- Foot of the arm that holds an operator's console on a truck's roof.
- Datum: the middle of the arm at the roof's top.
- Arm: square steel tube, 70 mm with a 3 mm wall, welded on and leaning about 12° outward.
- Roof: 6 mm steel, flat over 197 mm across. It has four M6 threads, 130 mm apart across and 230 mm along.
- A 14 mm cable rises through the middle. Its rubber grommet stands up from the roof with a flange 56 mm across.
- The console and arm weigh 29 kg. Someone may push with 200 N, 710 mm above the roof.
- The console must come off for transport.
- Indoors, dusty; 120 a year.

The console has to come off, so the arm is welded to a plate of its own and the plate is screwed down. It is laser-cut from S235, which welds readily to the tube.

A 170 x 270 mm plate stays on the roof's flat part and leaves 20 mm round the screw centres. The four 6.6 mm holes lie well outside the 70 mm tube, so a key reaches every screw.

A push along the truck is the harder case for the plate. 142 N m and a little offset weight, over 230 mm, lift one pair of screws with 0.65 kN. That acts 80 mm from the tube's face and bends the 10 mm plate to only 18 MPa.

The 60 mm hole in the middle clears the grommet's 56 mm flange, so the plate sits flat. It also stays inside the tube's 64 mm opening, and the weld has full plate under it.

The model, in build123d:

```python
"""Arm base."""

from build123d import *

CLEAR = {3: 3.4, 4: 4.5, 5: 5.5, 6: 6.6, 8: 9, 10: 11, 12: 13.5, 16: 17.5}  # ISO 273 medium
ARM_BASE = (170, 270, 10)
ARM_BASE_SCREWS = (130, 230)
ARM_DUCT = 60
CUT = Mode.SUBTRACT


def corners(w, h, u=0, v=0):
    return [(u + a * w / 2, v + b * h / 2) for a in (-1, 1) for b in (-1, 1)]


def pierce(d, *points):
    """Round holes in the open sketch."""
    with Locations(*points):
        Circle(d / 2, mode=CUT)


size = ARM_BASE
screws = ARM_BASE_SCREWS
hole = CLEAR[6]

with BuildPart() as plate:
    with BuildSketch():
        RectangleRounded(*size[:2], 8)
        pierce(ARM_DUCT, (0, 0))
        pierce(hole, *corners(*screws))
    extrude(amount=size[2])

result = plate.part
```
